- Keeps oil in at the rear bearing of a lathe's spindle, and leads it back into the headstock.
- Datum: the spindle's axis and the headstock's outer wall face. Angles count from the horizontal toward the machine's back, upward.
- Wall: bore 125 mm; the bearing's outer ring starts 3 mm inside. The bearing is a 30214 taper roller with its cage's wide end on this side, which needs 118 mm clear for 5 mm out from that ring. M6 threads on a 144 mm circle at 65°, 155°, 245° and 335°. A 7 mm drain hole at radius 68 mm, 260°.
- Bearing nut: 92 mm across, from 2.25 to 14.25 mm outside the wall. It turns at up to 2,030 rpm. The spanner holes in its outer end must stay within reach.
- A brake lever moves 9.8 mm outside the wall, from radius 73 mm outward, near 318°. Its edge passes 6.2 mm from the middle of the screw at 335°.
- The bearing's preload doesn't rest on this part.
- Splash oil inside, belt dust outside. 300 a year.

At the nut's rim the speed is π × 0.092 × 2,030 / 60 = 9.8 m/s, where a rubbing lip would wear. I use a narrow gap and a drain instead. The cover is a plain ring, so it is turned from cast-iron hollow bar, drilled and painted.

- **Gap:** the 92.6 mm bore leaves 0.3 mm round the nut. The spigot, 124.9 mm in a 125 mm bore, can sit only 0.05 mm off centre, so the two never touch.
- **Chamber:** behind the lip the bore widens to 118 mm and catches the oil. A milled gutter, 8 mm wide, leads it down to the drain hole.
- **Spigot, 2.5 mm long:** it ends 0.5 mm short of the bearing's ring and doesn't press on it. It shares the chamber's 118 mm bore, because a 112 mm one would be 6 mm too narrow for the bearing's cage, which could rub on it. The chamber keeps this width for 7 mm out from the ring, where the cage needs 5 mm, and leaves the spigot a wall of 3.45 mm.
- **Flange, 162 × 8 mm:** it covers the screws' circle and the gutter, and passes the brake lever with 1.8 mm to spare. The nut stands 6 mm out of it, so the preload can be reset with the cover on. The screws' cap heads reach 14 mm out from the wall, level with the brake lever; the one at 335° clears the lever's edge by 1.2 mm.

CAD program (FreeCAD, mm):

```python
"""Rear cover."""

import math
import FreeCAD as App
import Part
from FreeCAD import Vector


def polar(r, angle, centre=(0, 0)):
    return centre[0] + r * math.cos(math.radians(angle)), centre[1] + r * math.sin(math.radians(angle))


def bearing_of(a, b):
    """The angle at which b lies, seen from a."""
    return math.degrees(math.atan2(b[1] - a[1], b[0] - a[0]))


CLEAR = {4: 4.5, 5: 5.5, 6: 6.6, 8: 9, 10: 11, 12: 13.5}
REAR_BEARING = (70, 125, 26.25, 21)
REAR_DRAIN = 68
DRAIN_WAY = 260
REAR_COVER_SCREWS = [polar(72, 65 + 90 * k) for k in range(4)]


def disc(d, a, b, at=(0, 0)):
    """A round of diameter d from z = a to z = b."""
    return Part.makeCylinder(d / 2, b - a, Vector(*at, a))


def link(a, b, d, z):
    """The outline round two circles."""
    line = bearing_of(a, b)
    first = [Vector(*polar(d / 2, line + t, a), z) for t in (90, 180, -90)]
    second = [Vector(*polar(d / 2, line + t, b), z) for t in (-90, 0, 90)]
    return Part.Face(Part.Wire([
        Part.Arc(*first).toShape(),
        Part.makeLine(first[2], second[0]),
        Part.Arc(*second).toShape(),
        Part.makeLine(second[2], first[0]),
    ]))


def oil_gutter(r):
    """From a cover's chamber down to the hole in the headstock's wall."""
    return [polar(r - 18, DRAIN_WAY), polar(r, DRAIN_WAY)]


def gutter(r, a, b):
    inner, outer = oil_gutter(r)
    return link(inner, outer, 8, a).extrude(Vector(0, 0, b - a))


# Flange and spigot, with the stepped bore
piece = disc(162, -8, 0).fuse(disc(REAR_BEARING[1] - 0.1, -4, 2.5))
piece = piece.cut(disc(118, -4, 2.5))  # clears the bearing's cage
piece = piece.cut(disc(92.6, -8, -4))

piece = piece.cut(gutter(REAR_DRAIN, -3, 2.5))
for point in REAR_COVER_SCREWS:
    piece = piece.cut(disc(CLEAR[6], -8, 0, point))

result = piece
Part.show(result)
```
